Users change the battery of this toy drone by hand, with the craft on its back, so its belly needs a hatch that opens with one finger and stays attached. Datum: craft centre, nose -y, ground z 0, mm.

The opening is 25.8 wide, y -38 to 30.8, in a floor from z 11 to 11.9. Hinge troughs 2.4 wide lie at y 29.5, z 10.7, reaching 2 beyond each side. Stops inside meet the hatch at z 11.9. Two ledges, 2.6 x 3, stick into the opening at y -17.8. Above the front end, a window 9 wide in the middle, y -38.2 to -31.2, is free up to z 25, and below z 21 also out to y -39.4. The warm cell lies over the rear part, and a thin camera lead must get out at the front. Opened, the hatch should fold back onto the belly, which is flat as far as y 41, and bear 5 N on its tip. Grass must not pull it open. 100,000 a year.

Hinge, hatch and catch are one ABS moulding, so nothing can be lost. The plate is 0.9 thick and 25.4 wide, with notches for the ledges, ten slots to cool the cell and a gap for the camera lead.

The latch has to give by more than 1 mm, and a long spring does so at low strain, so it is a tall loop, 7 wide and 1.6 thick, that uses the free height up to z 23.8. Its barb catches the floor's edge by 1 mm. About 3.5 N on the tab should free it, to be tested.

Two ribs under the plate stiffen it and fence the tab against grass. They slope away over the last 11 mm before the hinge, so the hatch folds back 174° and rests there. With 5 N on the tip, each 2.2 mm pin then carries 5 x 56 / 11 / 2 = 13 N. That bends it with about 12 MPa, which ABS bears.

The 5 N also set the ribs' width. Where the ribs rest on the belly the hatch takes 5 x 56 = 280 N mm. With ribs 1.4 wide, ribs and slotted plate would have a second moment of 9.4 mm⁴ there, and the ribs' crests would lie 1.9 from the neutral axis: 280 x 1.9 / 9.4 = 57 MPa, while ABS yields at about 40. Such a hatch would bear only some 3.5 N. So both ribs are 2.8 wide, each with a groove 1 wide from inside that leaves walls and crest 0.9 thick; solid, they would cool long after the plate and bow it. That gives 14 mm⁴ and 280 x 1.71 / 14 = 34 MPa, which ABS bears.

The shell has a ramp ahead of each rib, 1.4 wide, to lift twigs over the latch. Its designer is asked to widen both outward to 2.8, so that no twig catches on the ribs' front ends.

CAD program (CadQuery, mm):

```python
"""Battery door."""

import math
import cadquery as cq

WALL = 0.9
DRAFT = 0.7
BELLY_Z = 11
FLOOR = BELLY_Z + WALL
HINGE_Y, PIN_D, PIN_L, PIN_PLAY = 29.5, 2.2, 2, 0.1
HINGE_Z = FLOOR - PIN_PLAY - PIN_D / 2  # just outside the belly, so that the door folds right back
LATCH_W, LATCH_T, LATCH_TOP, BARB, LATCH_PLAY, LATCH_TAB = 7, 1.6, 23.8, 1, 0.25, 1.3
OPENING_W, OPENING_Y = 25.8, (-38, HINGE_Y + PIN_D / 2 + 0.2)
LATCH_Y = OPENING_Y[0] + 2 * LATCH_T + 2.6
BAY_Y = (OPENING_Y[0] - BARB - 0.4, OPENING_Y[1] + 0.3)
SKID_X, SKID_W, SKID_H, SKID_RAMP = 6.3, 2.8, 1.8, 11  # two ribs outside the door stiffen it, fence its tab and stop it on the belly
PAD = (22, 8, 5)
PAD_SQUEEZE = 1.7
CELL = (25, 45, 8)  # an 802543 pouch with its protection board
CELL_Y = BAY_Y[1] - PAD[2] + PAD_SQUEEZE - CELL[1] / 2
CELL_FRONT = CELL_Y - CELL[1] / 2
LEDGE_W, LEDGE_L, LEDGE_LAP = 2.6, 3, 0.9  # the pad pushes the cell's front corners over two ledges, which keep it in should the door open
LEDGES = [(side * OPENING_W / 2, CELL_FRONT + LEDGE_LAP - LEDGE_L / 2) for side in (1, -1)]


def rib(length, width, tip, root, draft=DRAFT):
    """A rib, length along x: its size at the tip, wider toward its root."""
    more = 2 * abs(root - tip) * math.tan(math.radians(draft))
    return (
        cq.Workplane("XY", origin=(0, 0, tip))
        .rect(length, width)
        .workplane(offset=root - tip)
        .rect(length + more, width + more)
        .loft(ruled=True)
    )


def skids(profile, width=SKID_W, tip=BELLY_Z - SKID_H):
    """A pair of ribs along the belly, or of the grooves in them; profile: (y, z)."""
    one = (
        cq.Workplane("YZ")
        .polyline(profile)
        .close()
        .extrude(SKID_X + SKID_W)
        .intersect(rib(width, 100, tip, FLOOR, 1).translate((SKID_X, 0, 0)))
    )
    return one.union(one.mirror("YZ"))


def latch_profile():
    """The sprung loop (y, z): up from the door, over, and down to its barb and finger tab. About 3.5 N on the tab free it."""
    edge, t, catch, tab = OPENING_Y[0], LATCH_T, FLOOR + LATCH_PLAY, BELLY_Z - LATCH_TAB
    inner = [(LATCH_Y - t + 0.15, BELLY_Z), (LATCH_Y - t, LATCH_TOP - t), (LATCH_Y - t - 1.1, LATCH_TOP - t), (edge + 0.2 + t, FLOOR), (edge + 0.17 + t, tab)]
    outer = [(edge + 0.25, tab), (edge + 0.2, catch), (edge - BARB, catch), (edge - BARB, catch + 0.5), (edge + 0.65, catch + 3.4), (LATCH_Y - 2 * t - 1.05, LATCH_TOP), (LATCH_Y, LATCH_TOP), (LATCH_Y + 0.3, BELLY_Z)]
    return inner + outer


def across_latch(profile):
    """A profile (y, z) as wide as the latch, whose sides have draft."""
    band = cq.Workplane("YZ").polyline(profile).close().extrude(LATCH_W, both=True)
    return band.intersect(rib(LATCH_W - 0.2, 100, LATCH_TOP, 0))


half, front, low = OPENING_W / 2 - 0.2, OPENING_Y[0] + 0.6, BELLY_Z - SKID_H
door = (
    cq.Workplane("XY", origin=(0, 0, BELLY_Z))
    .moveTo(0, (front + HINGE_Y) / 2)
    .rect(2 * half, HINGE_Y - front)
    .extrude(WALL)
    .moveTo(0, (front + LATCH_Y - 0.5) / 2)
    .rect(LATCH_W + 2.4, LATCH_Y - 0.5 - front)
    .cutBlind(WALL)
    .pushPoints(LEDGES)
    .rect(2 * LEDGE_W + 0.8, LEDGE_L + 0.8)
    .cutBlind(WALL)
    .pushPoints([(half - 3.1, front)])  # way out for the camera's lead, beside the rib
    .circle(1.5)
    .cutBlind(WALL)
    .center(0, CELL_Y - 2)  # to cool the cell
    .rarray(3, 19, 3, 2)
    .slot2D(16, 1.6, 90)
    .cutBlind(WALL)
    .rarray(18, 19, 2, 2)
    .slot2D(16, 1.6, 90)
    .cutBlind(WALL)
)

# a bead along the rear edge, whose ends are the pins
pins = (
    cq.Workplane("YZ", origin=(0, HINGE_Y, HINGE_Z))
    .cylinder(2 * (half + PIN_L), PIN_D / 2)
    .edges("%CIRCLE")
    .chamfer(0.3)
)
bead = cq.Workplane("XY", origin=(0, HINGE_Y - (PIN_D / 2 + 0.1) / 2, HINGE_Z)).box(
    2 * half, PIN_D / 2 + 0.1, FLOOR - HINGE_Z, centered=(True, True, False)
)
door = door.union(pins).union(bead)

door = door.union(skids([(front, FLOOR), (front, low + 0.5), (front + 0.8, low), (HINGE_Y - SKID_RAMP, low), (HINGE_Y, BELLY_Z - 0.1), (HINGE_Y, FLOOR)]))
# grooves from inside, which end ahead of the bead, keep the ribs' walls and crests as thin as the plate
groove = [(front + WALL, FLOOR), (front + 1, low + WALL), (HINGE_Y - SKID_RAMP, low + WALL), (HINGE_Y - PIN_D, FLOOR - 0.4), (HINGE_Y - 2, FLOOR)]
door = door.cut(skids(groove, SKID_W - 2 * WALL, low + WALL))
door = door.union(across_latch(latch_profile()))

result = door
```
